- Every foot of a walking toy dog, front and rear, needs a part inside the leg that the sole is fixed to: 400,000 a year.
- Datum: underside of the leg's floor, centre of the foot. Millimetres, x along the foot.
- Leg: floor 1.5 thick with an oval hole, 48 x 36. Room inside: 58 x 46.
- Sole: its top edge lies 1 below the floor, with a knitted cuff's edge between. Its two screw seats are at x = ±17, faces 6.8 down, screws 2.6 across.
- Front feet: a roller 22 across and 28 wide reaches 4.6 above the datum. Its 2 mm axle lies in slots that are open at the top; the top of the axle is 5.4 down.
- Rear feet: four posts of a rubber pad, 3.6 across at (±17, ±9.6), end 0.2 above the datum and need backing.
- Loads: 50 N sideways or forwards at the paw; about 11 N upward from a roller.

One shape can serve all four feet if the front foot's features don't disturb the rear, so a single ABS moulding covers the whole volume.

A 54 x 42 mm oval flange, 1.6 mm thick, lies over the leg's floor with 0.2 mm of play. Below it a shallow neck, 0.1 mm smaller all round than the hole, drops in and passes the sideways push on to the leg. From sole to plate the two screws carry it, 25 N each, since the bosses stand on flat seats. The top is hollowed over the neck to keep the wall even.

Two 5.5 mm bosses reach down to the sole's screw seats. They meet the sole solidly and so fix the gap for floor and cuff at 2.7 mm. The cuff is trapped, but hard tightening can't crush the leg.

An opening 21 x 29.2 mm clears the top of the roller. Beside it two fingers, 6 x 1.8 mm, end on the axle and keep it down in its slots against the floor's push. In a rear foot the fingers hang free, and the flat underside of the neck backs the rubber posts.

The model, in build123d:

```python
"""Ankle plate. Lies on the leg's floor and takes the sole's screws; its fingers hold the roller's axle down.
Z = 0 is 11.4 below the datum, the underside of the leg's floor."""

import math
from build123d import *

KNIT = 1.0
WALL = 1.6
THIN = 1.5
DRAFT = 0.6
PILOT = 2.1
BOSS = 5.5
ROLLER_PROUD = 6
SOLE_H = 10.4
FLOOR_H = SOLE_H + KNIT  # from the underside of a sole to that of its leg
ANKLE_HOLE, ANKLE_PLATE, ANKLE_Z = (48, 36), (54, 42), FLOOR_H + THIN + 0.2
SOLE_SCREW_X, SOLE_SEAT = 17, 3
ROLLER_D = 22
ROLLER_W = 28
AXLE_D = 2
AXLE_H = ROLLER_D / 2 - ROLLER_PROUD


def room(x0, x1, y0, y1, z0, z1):
    """A box between those planes."""
    return Solid.make_box(x1 - x0, y1 - y0, z1 - z0, Plane((x0, y0, z0)))


def sheet(axis, level):
    """The plane across an axis, on which (u, v) are the other two coordinates in their order."""
    return {"x": Plane((level, 0, 0), (0, 1, 0), (1, 0, 0)), "y": Plane((0, level, 0), (1, 0, 0), (0, -1, 0)), "z": Plane((0, 0, level))}[axis]


def heading(axis, length):
    return Vector(*(length * (axis == name) for name in "xyz"))


def post(axis, at, d, root, tip, draft=DRAFT):
    """A round post or core pin from root to tip, d across at the tip."""
    base, length = Plane(sheet(axis, root).from_local_coords(at), z_dir=heading(axis, tip - root)), abs(tip - root)
    if not draft:
        return Solid.make_cylinder(d / 2, length, base)
    return Solid.make_cone(d / 2 + length * math.tan(math.radians(draft)), d / 2, length, base)


def drawn(axis, outline, root, tip, draft=DRAFT):
    """An outline drawn from root to tip, narrowing by the draft."""
    face, way = sheet(axis, root) * outline.face(), heading(axis, tip - root)
    face = face if face.normal_at().dot(way) > 0 else -face
    return Solid.extrude_taper(face, way, draft) if draft else Solid.extrude(face, way)


def outline(corners, radius=0.0):
    with BuildSketch() as shape:
        Polygon(*corners, align=None)
        if radius:
            fillet(shape.vertices(), radius)
    return shape.sketch


def rib(axis, u0, u1, v0, v1, root, tip, draft=DRAFT, radius=0.0):
    """A rib or pocket with those sides at its root."""
    return drawn(axis, outline([(u0, v0), (u1, v0), (u1, v1), (u0, v1)], radius), root, tip, draft)


def oval(size, z0, z1, less=0.0, draft=1.0, at=(0, 0)):
    """An upright oval, smaller by less all round, that narrows from z0 to z1."""
    wires = []
    for z in (z0, z1):
        off = less + abs(z - z0) * math.tan(math.radians(draft))
        wires.append(Wire(Edge.make_ellipse(size[0] / 2 - off, size[1] / 2 - off, Plane((*at, z)))))
    return Solid.make_loft(wires, ruled=True)


SOLE_SCREWS = [(-SOLE_SCREW_X, 0), (SOLE_SCREW_X, 0)]

level, half = ANKLE_Z, ROLLER_W / 2 + 0.6
with BuildPart() as plate:
    add(oval(ANKLE_PLATE, level, level + WALL, 0, 0))
    add(oval(ANKLE_HOLE, level, level - THIN, 0.1, 0))
    add(oval(ANKLE_HOLE, level + WALL, level + WALL - THIN, WALL), mode=Mode.SUBTRACT)
    add([*(post("z", at, BOSS, level, SOLE_SEAT + WALL) for at in SOLE_SCREWS),
         *(rib("z", -3, 3, y, y + 1.8, level, AXLE_H + AXLE_D / 2) for y in (half, -half - 1.8))])
    add([room(0.5 - ROLLER_D / 2, ROLLER_D / 2 - 0.5, -half, half, level - THIN, level + WALL),
         *(post("z", at, PILOT - 0.1, level + WALL, SOLE_SEAT + WALL) for at in SOLE_SCREWS)], mode=Mode.SUBTRACT)

result = plate.part
```
